- Link from a robot's elbow spindle to its wrist, turning ±200° about its own length. Datum: spindle face on the turning axis; x toward the wrist, z up.
- Spindle: 76 mm spigot, 4 mm high; eight M8 threads, 12 mm deep, on a 108 mm circle, the first 22.5° from y; a 5 mm pin on the same circle at y = 54, z = 0, standing 6.5 mm out.
- Wrist plate at x = 404.5: four M8 screws at y = ±60, z = −36 and y = ±59, z = −140, and two 5 mm pins at y = −30, z = −36 and y = −43, z = −142.
- Two motors, 59 mm square and 118 mm long, reach back from that plate at y = −32, z = −83 and at y = 32, z = −90.5. Their flanges are 60 mm square.
- A 13 mm harness comes through the spindle's middle, must twist freely along the axis, and then turns down to the motors. Two clamps hold it.
- Bending at the spindle up to 950 N m, twist 200 N m.
- Needs access from above, under a sheet cover, and a place for a marking plate on one flank.
- Light; 3,000 a year.

The two motors set the cross-section. Side by side they take 123 mm; with 6 mm walls and casting draft the beam becomes 146 mm wide and clears their flanges by 2 mm at each side. It is shallow at the spindle and drops to z = −150 where the motors lie.

I leave the top open as a trough. The harness can then be laid in from above, and the sand core hangs in the same opening. An open section is soft in twist, so a 9 mm deck closes the box over the motors and also carries a harness clamp.

Bending puts 4 × 950 / (8 × 0.108) = 4.4 kN on the most loaded spindle screw, well under its 18 kN preload. That preload presses on the aluminium with 18,000 / 137 = 131 MPa under a hardened washer, so the root is machined flat on both faces and left 22 mm thick. A356 keeps it light. Three set-ups finish it, and the outside is painted.

CAD program (CadQuery, mm):

```python
"""Forearm. The origin lies on the turning axis, 227 mm behind the spindle's face; X runs toward the wrist and Z up."""

import math
import cadquery as cq

DRAFT = 1.5
STOCK = 3
LEAD = 0.5
PITCH = {3: 0.5, 4: 0.7, 5: 0.8, 6: 1, 8: 1.25, 10: 1.5, 12: 1.75, 16: 2}
CLEAR = {3: 3.4, 4: 4.5, 5: 5.5, 6: 6.6, 8: 9, 10: 11, 12: 13.5, 16: 18}
MARK = 3  # a witness hole of this size lines up with one on the elbow at the zero of the turning axis


class SPINDLE:
    head = (132, 215, 227)
    spigot = (76, 4)
    bolts = (108, 8, 8)


MOTOR_PLATE = 9.53


class FOREARM:
    half = 73
    rim = 20
    root = (140, 252)
    screw_face = (126, 249)
    deep_from = 430
    far = -150
    wall = 6
    deck = (480, -48, -39)
    end_wall = 606
    top = -26
    mouth = (64, -127)
    joint = 641
    clip = (350, 17)
    clip_face = -88
    deck_clip = (535, -27)
    bolts = [(-60, -36), (60, -36), (-59, -140), (59, -140)]
    dowels = [(-30, -36), (-43, -142)]


class SIDE_PLATE:
    at = (535, -45)
    screws = (86, 32)


def polar(r, angle, at=(0, 0)):
    return at[0] + r * math.cos(math.radians(angle)), at[1] + r * math.sin(math.radians(angle))


def ring_of(circle, count, start=0):
    return [polar(circle / 2, start + 360 * k / count) for k in range(count)]


def grid(w, h):
    return [(i * w / 2, j * h / 2) for i, j in ((-1, -1), (1, -1), (1, 1), (-1, 1))]


def tan(angle):
    return math.tan(math.radians(angle))


FOREARM_END = FOREARM.joint - MOTOR_PLATE
ROOF_END = 590
ROOF_SCREWS = [(ROOF_END + 12 - x, 0) for x in (50, 333)]


def seat(face, at=(0, 0)):
    """The place at a spot of a face: Z out of the face."""
    name, level = face
    way = 1 if name[0] == "+" else -1
    origin, x_dir, normal = {
        "X": ((level, *at), (0, 1, 0), (way, 0, 0)),
        "Y": ((at[0], level, at[1]), (1, 0, 0), (0, way, 0)),
        "Z": ((*at, level), (1, 0, 0), (0, 0, way)),
    }[name[1]]
    return cq.Location(cq.Plane(origin, x_dir, normal))


def seats(face, spots):
    return [seat(face, at) for at in spots]


SIDE_PLATE_PLACE = cq.Location((0, FOREARM.half, 0), (1, 0, 0), -DRAFT) * seat(("+Y", 0), SIDE_PLATE.at)


def rounded(corners):
    """The circles (u, v, radius) that round an outline's corners; hollow corners have a negative radius."""
    circles = []
    for before, (u, v, r), after in zip(corners[-1:] + corners, corners, corners[1:] + corners):
        a = cq.Vector(u - before[0], v - before[1], 0).normalized()
        b = cq.Vector(after[0] - u, after[1] - v, 0).normalized()
        r = math.copysign(r, a.cross(b).z)
        circles.append((u - (a.y + b.y) * r / (1 + a.dot(b)), v + (a.x + b.x) * r / (1 + a.dot(b)), r))
    return circles


def mirrored(half):
    return rounded(half + [(-u, v, r) for u, v, r in half[::-1]])


def oblong(u0, u1, v0, v1, r):
    return rounded([(u0, v0, r), (u1, v0, r), (u1, v1, r), (u0, v1, r)])


def disc(d, at=(0, 0)):
    return [(*at, d / 2)]


def arcs_round(circles, inset=0):
    """Start, middle and end of each arc of the outline that runs round the circles like a belt."""
    circles = [(u, v, r - inset) for u, v, r in circles]
    leave = [math.degrees(math.atan2(b[1] - a[1], b[0] - a[0]) - math.acos((a[2] - b[2]) / math.dist(a[:2], b[:2]))) for a, b in zip(circles, circles[1:] + circles)]
    arcs = []
    for (u, v, r), start, end in zip(circles, leave[-1:] + leave, leave):
        turn = (end - start) % 360 if r > 0 else -((start - end) % 360)
        arcs.append([polar(r, start + turn * f, (u, v)) for f in (0, 0.5, 1)])
    return arcs


def section(axis, level, circles, inset=0):
    plane = {"X": "YZ", "Y": "XZ", "Z": "XY"}[axis]
    sketch = cq.Workplane(plane).workplane(offset=-level if axis == "Y" else level)
    if len(circles) == 1:
        u, v, r = circles[0]
        return sketch.moveTo(u, v).circle(r - inset)
    arcs = arcs_round(circles, inset)
    sketch = sketch.moveTo(*arcs[0][0]).threePointArc(*arcs[0][1:])
    for start, middle, end in arcs[1:]:
        sketch = sketch.lineTo(*start).threePointArc(middle, end)
    return sketch.close()


def lofted(axis, *rows):
    """A body through rows (level, circles, inset)."""
    return cq.Workplane(obj=cq.Solid.makeLoft([section(axis, *row).val() for row in rows], True))


def prism(axis, start, end, circles):
    return section(axis, start, circles).extrude(start - end if axis == "Y" else end - start)


def drafted(circles, low, parting, high, draft=DRAFT):
    """An outline drawn along Z to both sides of the parting, with draft."""
    return lofted("Z", *[(z, circles, abs(z - parting) * tan(draft)) for z in sorted({low, parting, high})])


def holes(places, profile):
    """The same turned hole at each place; its profile is (radius, z)."""
    tool = cq.Workplane("XZ").polyline(profile).close().revolve(360, (0, 0, 0), (0, 1, 0)).val()
    return cq.Workplane("XY").newObject([tool.moved(place) for place in places])


def drilled(d, depth, above=0):
    return [(0, above), (d / 2, above), (d / 2, -depth), (0, -depth)]


def blind(d, depth, above=0):
    return [(0, above), (d / 2, above), (d / 2, -depth), (0, -depth - d / 2 * tan(31))]


def tapped(m, depth):
    core, floor = round(m - PITCH[m] + 0.01, 1) / 2, -depth - 2 * PITCH[m]
    return [(0, 0.5), (m / 2, 0.5), (m / 2, -depth), (core, -depth), (core, floor), (0, floor - core * tan(31))]


def dowelled(d, depth):
    """A blind reamed hole over its drilled pilot."""
    r = d / 2 - 0.1
    return [(0, 0), (d / 2, 0), (d / 2, -depth), (r, -depth), (r, -depth - 1), (0, -depth - 1 - r * tan(31))]


def bored(d, depth, lead):
    return [(0, -depth), (d / 2, -depth), (d / 2, -lead), (d / 2 + lead, 0), (0, 0)]


def milled(face, circles, height=2 * STOCK + 2):
    """All that stands on a face inside an outline."""
    return prism(face[0][1], face[1], face[1] + (height if face[0][0] == "+" else -height), circles)


def beam_section(far, chamfer, top=FOREARM.rim):
    w = FOREARM.half
    low, high = w + (far + chamfer) * tan(DRAFT), w - top * tan(DRAFT)
    half = [(w - 3 - chamfer, far, 14), (low, far + chamfer, 14), (w, 0, 20), (high, top, 7)]
    return mirrored(half)


def forearm_beam(wall, start, end):
    f, top = FOREARM, FOREARM.rim + 20
    return lofted(
        "X",
        (start, beam_section(-73, 38, top), wall),
        (f.root[1] + 10, beam_section(-73, 38, top), wall),
        (f.deep_from, beam_section(f.far, 19, top), wall),
        (end, beam_section(f.far, 19, top), wall),
    )


def forearm_skin():
    f, start, end = FOREARM, SPINDLE.head[2] - 5, FOREARM_END + 6
    nose = lofted("X", (f.end_wall - 20, beam_section(f.far, 19, f.rim + 20)), (f.end_wall, nose_section()), (end, nose_section()))
    # the rim, and its sweep down to the wrist
    above_rim = (
        cq.Workplane("XZ")
        .moveTo(end, f.top)
        .lineTo(end + 5, f.top)
        .lineTo(end + 5, 60)
        .lineTo(start - 5, 60)
        .lineTo(start - 5, f.rim)
        .lineTo(ROOF_END + 12, f.rim)
        .radiusArc((end, f.top), -55)
        .close()
        .extrude(80, both=True)
    )
    return (
        forearm_beam(0, start, f.end_wall - 20)
        .union(nose)
        .cut(above_rim)
        .union(prism("X", start, f.root[1], disc(f.root[0])))
        .intersect(drafted(oblong(start, end, -100, 100, 6), -150, 0, 80))
    )


def nose_section():
    f = FOREARM
    half = [(63.5, f.far, 9), (f.half + (f.far + 6) * tan(DRAFT), f.far + 6, 9), (f.half, 0, 20), (f.half - (f.rim + 20) * tan(DRAFT), f.rim + 20, 7)]
    return mirrored(half)


def forearm_room():
    f = FOREARM
    return (
        forearm_beam(f.wall, f.root[1], f.end_wall)
        .cut(prism("Y", -80, 80, oblong(f.deck[0], f.joint, *f.deck[1:], 3)))  # the deck closes the box round the motors
        .cut(drafted(disc(48, f.deck_clip), f.deck[2] - 1, f.deck[2] - 1, f.deck[2] + STOCK, draft=5))
        .cut(drafted(disc(36, f.clip), f.far, f.far, f.clip_face + STOCK, draft=5))
        .union(prism("X", f.end_wall - 1, FOREARM_END + 7, oblong(-f.mouth[0], f.mouth[0], f.mouth[1], f.deck[1] - 0.5, 5)))
        .union(prism("X", f.end_wall - 8, FOREARM_END + 7, oblong(f.wall + 1.5 - f.half, f.half - f.wall - 1.5, -5, 30, 3)))
        .union(prism("X", f.end_wall - 1, FOREARM_END + 7, rounded([(-26, f.top + 1, 24), (26, f.top + 1, 24), (50, 40, 3), (-50, 40, 3)])))  # passage along the turning axis
    )


def make_forearm():
    f, s = FOREARM, SPINDLE
    root, wrist = ("-X", s.head[2]), ("+X", FOREARM_END)
    forearm = forearm_skin().cut(forearm_room())

    # root face, spigot seat and screw face
    forearm = (
        forearm.cut(milled(root, disc(180)))
        .cut(holes([seat(root)], bored(s.spigot[0], f.root[1] - s.head[2] + 1, LEAD)))
        .cut(prism("X", f.screw_face[1], f.screw_face[1] + STOCK + 1, disc(f.screw_face[0])))
        .cut(holes(seats(root, ring_of(*s.bolts[:2], 22.5)), drilled(CLEAR[8], f.root[1] - s.head[2])))
        .cut(holes([seat(root, (s.bolts[0] / 2, 0))], dowelled(5, 8)))
    )

    # wrist face
    forearm = (
        forearm.cut(milled(wrist, oblong(-90, 90, -160, 10, 26)))
        .cut(holes(seats(wrist, f.bolts), tapped(8, 19)))
        .cut(holes(seats(wrist, f.dowels), dowelled(5, 8)))
    )

    # clip seats
    forearm = (
        forearm.cut(holes([seat(("+Z", f.clip_face + STOCK), f.clip)], drilled(32, STOCK, 1)))
        .cut(holes([seat(("+Z", f.clip_face), f.clip)], tapped(6, 13)))
        .cut(holes([seat(("+Z", f.deck[2] + STOCK), f.deck_clip)], drilled(44, STOCK - 1, 1)))
        .cut(holes([seat(("+Z", f.deck[2] + 1), f.deck_clip)], drilled(6, f.deck[2] + 1 - f.deck[1], 0.5)))
    )

    # cover screws, side plate screws and the zero mark
    roof_places = seats(("+Y", f.half), ROOF_SCREWS) + seats(("-Y", -f.half), ROOF_SCREWS)
    plate_places = [SIDE_PLATE_PLACE * cq.Location((*at, 0)) for at in grid(*SIDE_PLATE.screws)]
    return (
        forearm.cut(holes(roof_places, drilled(4, f.wall + 1, 1)))
        .cut(holes(plate_places, drilled(4, f.wall + 1, 1)))
        .cut(holes([seat(("-Y", -f.half), (s.head[2] + 6, 0))], blind(MARK, MARK, 1)))
    )


result = make_forearm()
```
